Several units in the oven's base need an M5 thread 25 mm above the sheet they stand on. One part should serve them all: ten per oven, 4000 a year.

- Four stand on 0.8 mm stainless sheet and reach up through 14 mm holes in a 25 mm insulation board. The heated chamber's floor lies on their tops and slides there as it grows. It has slots 8.4 wide, held by shoulder screws with 7 mm of thread. The chamber weighs about 11 kg and carries 30 N of belt and boards, and the shut hood presses on it through two seals with up to about 170 N, so each bears up to about 77 N, at up to 300 °C.
- Four carry the axles of the belt's return rollers. They stand on 1.5 mm steel, with their centres 11 mm from a wall. Their screws enter 8 or 10 mm.
- Two hold cable clips off a 1.5 mm steel wall. Those screws enter 8.4 mm.

Nobody can reach the far side of the sheets to hold a nut. Flux vapour is present.

Three uses share one height and one thread, so a plain round post covers them: 12 mm bar, 25 long, tapped M5 at one end and welded down at the other.

The chamber sets the material. A painted post would lose its coat under a 300 °C floor, so it is bare 304. This also conducts about a third as much heat as mild steel.

The diameter follows from the slots. After a 0.5 chamfer the top is 11 mm wide, which leaves 1.3 mm of support on each side of an 8.4 slot. The post still passes the board's 14 mm hole, and stands 5 mm clear of the wall beside the rollers.

The longest screw enters 10 mm, so the thread is 12 deep in a hole drilled to 15. With the drill's point, 8.7 mm stays solid above the weld.

The bar is sawn, then faced and tapped on the lathe. Facing keeps the length true, so that the chamber's floor rests on all four.

The part in FreeCAD (millimetres):

```python
"""Post."""

import FreeCAD as App
import Part
from FreeCAD import Vector

BOARD = 25  # insulation
EDGE = 0.5  # chamfer on turned pieces
POST_D = 12
POST_THREAD = 12
POST_HOLE = 15


def pillar(foot, head):
    """Round bar from z = foot, where it is welded, up to z = head, where it is tapped M5."""
    bar = Part.makeCylinder(POST_D / 2, head - foot, Vector(0, 0, foot))
    rim = [e for e in bar.Edges if abs(e.CenterOfMass.z - head) < 1e-6]
    bar = bar.makeChamfer(EDGE, rim)

    thread = Part.makeCylinder(2.5, POST_THREAD, Vector(0, 0, head - POST_THREAD))
    drill = Part.makeCylinder(2.1, POST_HOLE, Vector(0, 0, head - POST_HOLE))
    tip = Part.makeCone(0, 2.1, 1.3, Vector(0, 0, head - POST_HOLE - 1.3))
    return bar.cut(thread).cut(drill).cut(tip).removeSplitter()


post = pillar(0, BOARD)

result = post
Part.show(result)
```
